Closes the rear of a servo motor, holds the shaft's sliding bearing and carries the encoder. Datum: the housing's end face, positive to the rear.

Mates:
- Housing: 172 mm bore; M6 threads at (±57.5, ±78).
- Steel seat ring for the bearing, to be held for good: 68 mm outside, from -5 to 14, with an outer groove 3 mm wide and 1 mm deep. A wave spring behind the 62 mm bearing needs a stop at 14.
- Encoder cap: 82 mm bore, rim at 14; four M5 screws on a 100 mm circle, on the diagonals.
- Encoder's leaf spring: on a face at 21, two M3 screws 37 mm either side of the axis. Its 50 mm ring must hang free.

Loads: 410 N radial, 250 N from the spring. About 105 °C, IP65. Yearly need: 2,000.

The steel ring must stay tight in a warm light-metal part, so the shield is gravity die-cast in A356 round it; metal fills the ring's groove and locks it. The spigot and the ring's bore are then turned in one chucking, which keeps the bearing true to the housing.

The spigot is 171.96 mm, 0.04 mm under the bore. Its groove leaves 1.5 mm for a 2 mm O-ring. A second spigot, 81.96 mm, centres and seals the cap.

The loads are small, so the web is 5 mm thick, with eight 4.5 mm ribs inside. The 10 mm rim flows out into four lobes round the M6 screws. Their seats stand at 14 mm, level with the cap's seat, so one facing cut makes both. A 52 mm opening leaves the spring's ring 1 mm free all round and still gives the wave spring its stop. All threads are blind.

CAD program (build123d, mm):

```python
"""Rear shield."""

from math import radians, tan
from build123d import *

FRAME = 192
FLANGE_T = 17
HOUSING_L = 420
HOUSING_END = FLANGE_T + HOUSING_L
SHIELD_STOCK = 1.1
TAP_DRILL = {2.5: 2.05, 3: 2.5, 4: 3.3, 5: 4.2, 6: 5.0, 8: 6.8, 10: 8.5}
CLEARANCE = {2.5: 2.9, 3: 3.4, 4: 4.5, 5: 5.5, 6: 6.6}
DRILL_POINT = 118
TIE_SPOTS = [(sx * a, sy * b) for a, b in ((57.5, 78), (78, 57.5)) for sx in (1, -1) for sy in (1, -1)]
REAR_TIE_SPOTS = [(x, y) for x, y in TIE_SPOTS if abs(y) > abs(x)]  # the rear shield's four screws stand above and below
WEB_T = 5
SPIGOT_D, SPIGOT_L, SPIGOT_BORE = 171.96, 7.5, 159
SPIGOT_GROOVE_D = 169
SPIGOT_GROOVE_AT = 2
O_GROOVE_W = 2.8
O_GROOVE_DEPTH = 1.5
REAR_BEARING, REAR_BEARING_AT = (30, 62, 16), 432  # 6206, the sliding bearing
SEAT_WALL = 3
WAVE_ROOM = 3
REAR_R, REAR_T = 94.5, 10
LOBE_R, LOBE_BLEND, EAR_R, EAR_T = 9.5, 8, 7, 14
CAP_SEAT, CAP_SEAT_R, CAP_SPIGOT_D, CAP_GROOVE_D, REAR_FACE = EAR_T, 47, 81.96, 78.7, 21
REAR_HUB_R, REAR_HOLE_D = 40, 52
CAP_PCD, CAP_TAP = 100, (5, 14.5, 17)
MOUNT_SPRING_R, MOUNT_SPRING_TAP = 37, (3, 6.5, 8.5)


def section(points):
    """Half section of a round piece from (radius, z) corners."""
    with BuildSketch(Plane.XZ) as sketch:
        Polygon(*points, align=None)
    return sketch.sketch


def point_length(d):
    return d / 2 / tan(radians(DRILL_POINT / 2))


def tapped(thread, threaded, depth):
    """The room of a blind tapped hole, from z = 0 down."""
    r = TAP_DRILL[thread] / 2
    with BuildPart() as hole:
        revolve(section([(0, 0), (thread / 2, 0), (thread / 2, -threaded), (r, -threaded), (r, -depth),
                         (0, -depth - point_length(2 * r))]), Axis.Z)
    return hole.part


def spigot_profile(face, way):
    """A shield's spigot from its tip to the face that bears on the housing, without its groove."""
    r = SPIGOT_D / 2
    return [(r - 0.7, face + way * SPIGOT_L), (r, face + way * (SPIGOT_L - 0.7)), (r, face)]


def spigot_groove(face, way, d=SPIGOT_GROOVE_D):
    near, far = face + way * SPIGOT_GROOVE_AT, face + way * (SPIGOT_GROOVE_AT + O_GROOVE_W)
    return section([(d / 2, near), (d / 2 + 2 * O_GROOVE_DEPTH, near), (d / 2 + 2 * O_GROOVE_DEPTH, far), (d / 2, far)])


SEAT_GROOVE_AT, SEAT_GROOVE_W, SEAT_GROOVE_DEPTH = 8, 3, 1  # keys a steel ring in its casting


def seat_keys(bore, start):
    """The metal that fills the groove of a cast-in ring."""
    r, z = bore / 2 + SEAT_WALL, start + SEAT_GROOVE_AT
    with BuildPart() as key:
        revolve(section([(r - SEAT_GROOVE_DEPTH, z), (r + 1, z), (r + 1, z + SEAT_GROOVE_W), (r - SEAT_GROOVE_DEPTH, z + SEAT_GROOVE_W)]), Axis.Z)
    return key.part


REAR_SEAT_AT = REAR_BEARING_AT - HOUSING_END
REAR_SEAT_L = REAR_BEARING[2] + WAVE_ROOM
CAP_SPIGOT_PROFILE = [(CAP_SPIGOT_D / 2 - 0.6, REAR_FACE), (CAP_SPIGOT_D / 2, REAR_FACE - 1), (CAP_SPIGOT_D / 2, CAP_SEAT)]
EARS = [(x, y, EAR_T) for x, y in REAR_TIE_SPOTS]


def rear_rim():
    """The shield's round rim, which flows out into a lobe at each screw."""
    with BuildPart() as rim:
        with BuildSketch(Plane.XY.offset(-SHIELD_STOCK)) as outline:
            Circle(REAR_R)
            with Locations(*REAR_TIE_SPOTS):
                Circle(LOBE_R)
            fillet([v for v in outline.vertices() if abs(v.Y) > REAR_R / 2 and abs(Vector(v).length - REAR_R) < 0.01], LOBE_BLEND)
        extrude(amount=REAR_T + SHIELD_STOCK, taper=2)
        fillet(rim.faces().sort_by(Axis.Z)[-1].edges(), 1)
        Cylinder(SPIGOT_D / 2, 3 * REAR_T, mode=Mode.SUBTRACT)
    return rim.part


def rear_shield_casting():
    seat_r, spigot_r, web = REAR_BEARING[1] / 2, SPIGOT_D / 2 + SHIELD_STOCK, REAR_T - WEB_T
    seat_end, tip = REAR_SEAT_AT + REAR_SEAT_L, -SPIGOT_L - SHIELD_STOCK
    with BuildPart() as shield:
        revolve(section([(spigot_r + 1, -SHIELD_STOCK), (spigot_r + 1, REAR_T), (CAP_SEAT_R + 1.5, REAR_T), (CAP_SEAT_R + 0.2, REAR_T + 1.3),
                         (CAP_SEAT_R, CAP_SEAT + SHIELD_STOCK), (CAP_SPIGOT_D / 2 + SHIELD_STOCK + 0.2, CAP_SEAT + SHIELD_STOCK), (CAP_SPIGOT_D / 2 + SHIELD_STOCK, REAR_FACE + SHIELD_STOCK),
                         (REAR_HOLE_D / 2 - SHIELD_STOCK, REAR_FACE + SHIELD_STOCK), (REAR_HOLE_D / 2 - SHIELD_STOCK - 0.3, seat_end), (seat_r + SEAT_WALL, seat_end),
                         (seat_r + SEAT_WALL, REAR_SEAT_AT), (REAR_HUB_R, REAR_SEAT_AT), (REAR_HUB_R + 0.5, web - 1.5), (REAR_HUB_R + 2, web),
                         (SPIGOT_BORE / 2 - 2, web), (SPIGOT_BORE / 2 - 0.2, web - 2), (SPIGOT_BORE / 2 + 0.4, tip), (spigot_r, tip), (spigot_r + 0.2, -SHIELD_STOCK)]), Axis.Z)
        add(seat_keys(REAR_BEARING[1], REAR_SEAT_AT))
        add(rear_rim())
        with Locations(*[(x, y, REAR_T) for x, y in REAR_TIE_SPOTS]):
            Cone(EAR_R + 0.5, EAR_R, EAR_T + SHIELD_STOCK - REAR_T, align=(Align.CENTER, Align.CENTER, Align.MIN))
        # bosses for the cap's screws on both sides of the web, and ribs inside
        with BuildSketch(Plane.XY.offset(REAR_T - 1)):
            with PolarLocations(CAP_PCD / 2, 4, 45):
                Circle(5.8)
        extrude(amount=CAP_SEAT + SHIELD_STOCK - REAR_T + 1, taper=3)
        with BuildSketch(Plane.XY.offset(web + 1)):
            with PolarLocations(CAP_PCD / 2, 4, 45):
                Circle(5.2)
        extrude(amount=-13, taper=3)
        with BuildSketch(Plane.XY.offset(web + 1)):
            with PolarLocations(60, 8):
                Rectangle(44, 4.5)
        extrude(amount=-web - 1, taper=4)
    return shield.part


with BuildPart() as shield:
    add(rear_shield_casting())
    revolve(section([(70, -10), (70, -SPIGOT_L), *spigot_profile(0, -1), (FRAME, 0), (FRAME, -10)]), Axis.Z, mode=Mode.SUBTRACT)
    revolve(spigot_groove(0, -1), Axis.Z, mode=Mode.SUBTRACT)
    revolve(section([(0, 25), (0, CAP_SEAT), (REAR_HOLE_D / 2, CAP_SEAT), (REAR_HOLE_D / 2, REAR_FACE), *CAP_SPIGOT_PROFILE, (FRAME, CAP_SEAT), (FRAME, 25)]), Axis.Z, mode=Mode.SUBTRACT)
    revolve(spigot_groove(CAP_SEAT, 1, CAP_GROOVE_D), Axis.Z, mode=Mode.SUBTRACT)
    with Locations(*EARS):
        Hole(CLEARANCE[6] / 2, EAR_T)
    with Locations((0, 0, CAP_SEAT)):
        with PolarLocations(CAP_PCD / 2, 4, 45):
            add(tapped(*CAP_TAP), mode=Mode.SUBTRACT)
    with Locations((0, 0, REAR_FACE)):
        with PolarLocations(MOUNT_SPRING_R, 2):
            add(tapped(*MOUNT_SPRING_TAP), mode=Mode.SUBTRACT)

result = shield.part
```
